- Holds a drone's battery between two frame plates and keeps the plates 30 mm apart.
- Datum: centre of the underside; arms along x and y.
- Battery: 70 x 70 x 42 mm, 4 mm corners, 440 g, sides at 45° to the arms, held by a 16 mm strap 1.2 thick.
- Plates: M3 screws from above and below at (46, 12), (12, 46), (−46, −12), (−12, −46). The upper plate has a 74.2 mm square opening for the cradle.
- Battery socket, 8.2 x 15.6 x 16 high, at (−64, 0), base 15 mm up.
- A toggle switch (M6 bush, body 13.2 x 7.9 x 9.7, tags 4.2 behind) and a 3 mm lamp face outward at 45°, 16.5 mm up. They are reached through a slot in a cover whose outer face is 53.2 mm from the centre. The slot is 21.6 mm wide, open below, and ends 27.1 mm up. Their leads go down.
- Worst load: 17 N down on the floor in a full-thrust climb.
- Forty a year, outdoors under a cover.

Battery tray, plate spacers, plug holder and switch panel all meet here. Printing them as one PA12 piece saves brackets, and 40 a year would not pay for a mould.

The pocket is 71 mm square, 0.5 mm clear of the battery on each side, with 1.3 mm walls and a 3 mm floor. Four 8.4 mm posts, exactly 30 mm tall, grow from the walls and space the plates. Each end has a 4 mm hole, 6 deep, for a heat-set M3 insert.

The strap runs in a recess under the floor, so it doesn't lift the cradle off the plate. Windows lighten the floor on both sides of it.

The switch sits in a box 21 mm wide that reaches 56 mm from the centre, just through the cover. Its front is 2 mm thick for the bush, and a side wall 0.25 mm from the switch body stops it turning. The box is open below for the leads.

The model, in CadQuery:

```python
"""Battery cradle."""

import math
import cadquery as cq

AXIS_Z = 92  # the arms' axis above the ground; all heights named _Z count from there, the model from the cradle's underside
LOBE_HALF = 20.5
WAIST_CENTRE = 79  # between the arms the cover's sides curve inward, on arcs struck from (79, 79) and its images
WALL = 1.6
SHELL_GAP = 0.3
INSERT_D = 4
INSERT_HOLE = 6
FLAT_HALF = 15
LEAD_IN = 0.5
PRINT_GLUE_LINE = 0.2
AERIAL_U = WAIST_CENTRE * math.sqrt(2) - (WAIST_CENTRE - LOBE_HALF)
SHEET = 1.5
LOWER_Z, UPPER_Z = AXIS_Z - FLAT_HALF - SHEET, AXIS_Z + FLAT_HALF
POSTS = [(46, 12), (12, 46), (-46, -12), (-12, -46)]
BATTERY = 70
BATTERY_CORNER = 4
CRADLE_PLAY, CRADLE_WALL, CRADLE_FLOOR, CRADLE_HEIGHT, POST_D = 0.5, 1.3, 3, 33, 8.4
CRADLE_Z = LOWER_Z + SHEET
STRAP_WIDTH, STRAP_THICK = 16, 1.2
XT60 = (8.2, 15.6)
XT60_HEIGHT = 16
XT60_X = -64
XT60_Z = 92
PANEL_ANGLE, PANEL_U, PANEL_WIDTH, PANEL_THICK, PANEL_WALL = 45, 56, 21, 2, 1.5
PANEL_Z, PANEL_ROOM, SWITCH_Y = 93.5, 17, -4.8
LAMP_Y = 5
LAMP_D = 3
SWITCH_CASE = (13.2, 7.9, 9.7)
BUSH_D = 6
TAG = (0.8, 2, 4.2)


def rounded(width, height, radius):
    return cq.Sketch().rect(width, height).vertices().fillet(radius)


room, corner, posts = BATTERY + 2 * CRADLE_PLAY, BATTERY_CORNER + CRADLE_PLAY, 2 * FLAT_HALF
turned = cq.Workplane(cq.Plane((0, 0, 0), (1, 1, 0), (0, 0, 1)))
outside = room + 2 * CRADLE_WALL
cradle = turned.placeSketch(rounded(outside, outside, corner + CRADLE_WALL)).extrude(CRADLE_HEIGHT)

# posts that space the two plates
r = POST_D / 2
for x, y in POSTS:
    outward = (1, 1, 0) if x > 0 else (-1, -1, 0)
    cradle = cradle.union(
        cq.Workplane(cq.Plane((x, y, 0), outward, (0, 0, 1)))
        .moveTo(-POST_D, -r)
        .lineTo(0, -r)
        .threePointArc((r, 0), (0, r))
        .lineTo(-POST_D, r)
        .close()
        .extrude(posts)
    )

# holder for the XT60 socket
holder_z, holder_height = XT60_Z - CRADLE_Z - 2, UPPER_Z - XT60_Z + 2
holder = (
    cq.Workplane("XY", origin=(XT60_X - XT60[0] / 2 - 1.7 + 31 / 2, 0, holder_z))
    .placeSketch(rounded(31, XT60[1] + 3.4, 1.5))
    .extrude(holder_height)
)
opening = (
    cq.Workplane("XY", origin=(XT60_X + XT60[0] / 2 + 1.7 + 8 / 2, 0, holder_z))
    .placeSketch(rounded(8, XT60[1], 1.5))
    .extrude(holder_height)
)
cradle = cradle.union(holder.cut(opening))

angle = math.radians(PANEL_ANGLE)
across, out = (-math.sin(angle), math.cos(angle), 0), (math.cos(angle), math.sin(angle), 0)
panel_height, top = PANEL_Z - CRADLE_Z, PANEL_ROOM / 2 + PANEL_WALL
panel = cq.Workplane(cq.Plane((0, 0, panel_height), across, out))

# switch panel: a box from the wall out through the cover
cradle = cradle.union(
    panel.workplane(offset=room / 2)
    .placeSketch(rounded(PANEL_WIDTH, 2 * top, PANEL_WALL))
    .extrude(PANEL_U - room / 2)
)
# an apron closes the cover's slot below the box
cradle = cradle.union(
    panel.workplane(offset=PANEL_U)
    .center(0, -panel_height / 2)
    .rect(PANEL_WIDTH, panel_height)
    .extrude(AERIAL_U - WALL + 1 - PANEL_U)
)
# its side wall keeps the switch from turning
cradle = cradle.cut(panel.rect(PANEL_WIDTH - 2 * PANEL_WALL, PANEL_ROOM).extrude(PANEL_U - PANEL_THICK))
# the leads leave downward
cradle = cradle.cut(
    panel.workplane(offset=room / 2 + CRADLE_WALL)
    .center(0, -top)
    .rect(PANEL_WIDTH - 2 * PANEL_WALL, 2 * top)
    .extrude(SWITCH_CASE[2] + TAG[2])
)
for y, d in ((SWITCH_Y, BUSH_D), (LAMP_Y, LAMP_D)):
    cradle = cradle.cut(panel.moveTo(y, 0).circle(d / 2 + 0.1).extrude(PANEL_U))

socket = cq.Workplane("XY", origin=(XT60_X, 0, XT60_Z - CRADLE_Z))
cradle = cradle.cut(
    socket.box(
        XT60[0] + 2 * PRINT_GLUE_LINE, XT60[1] + 2 * PRINT_GLUE_LINE, XT60_HEIGHT, centered=(True, True, False)
    )
).cut(socket.box(XT60[0] - 2, XT60[1] - 2, XT60_HEIGHT))

cradle = cradle.cut(
    turned.workplane(offset=CRADLE_FLOOR).placeSketch(rounded(room, room, corner)).extrude(CRADLE_HEIGHT)
)
rim = cradle.faces(">Z").val().innerWires()[0]
cradle = cradle.newObject(rim.Edges()).chamfer(LEAD_IN)

# floor windows on both sides of the strap
windows = cq.Sketch().rarray(42, 31, 2, 2).rect(18, 26).reset().vertices().fillet(4)
cradle = cradle.cut(turned.placeSketch(windows).extrude(CRADLE_FLOOR))

# the strap's way: under the floor and up both ends
strap = cq.Workplane(cq.Plane((0, 0, 0), (-1, 1, 0), (1, 1, 0)))
strap_half = STRAP_WIDTH / 2 + 0.5
kept = (
    strap.center(0, STRAP_THICK + SHELL_GAP + CRADLE_HEIGHT)
    .rect(BATTERY, 2 * CRADLE_HEIGHT)
    .extrude(strap_half, both=True)
)
cradle = cradle.cut(strap.rect(2 * BATTERY, 4 * CRADLE_HEIGHT).extrude(strap_half, both=True).cut(kept))

# side window
cradle = cradle.cut(panel.placeSketch(rounded(30, 18, 5)).extrude(-BATTERY))

for z in (0, posts):
    cradle = cradle.cut(
        cq.Workplane("XY", origin=(0, 0, z)).pushPoints(POSTS).circle(INSERT_D / 2).extrude(INSERT_HOLE, both=True)
    )

result = cradle
```
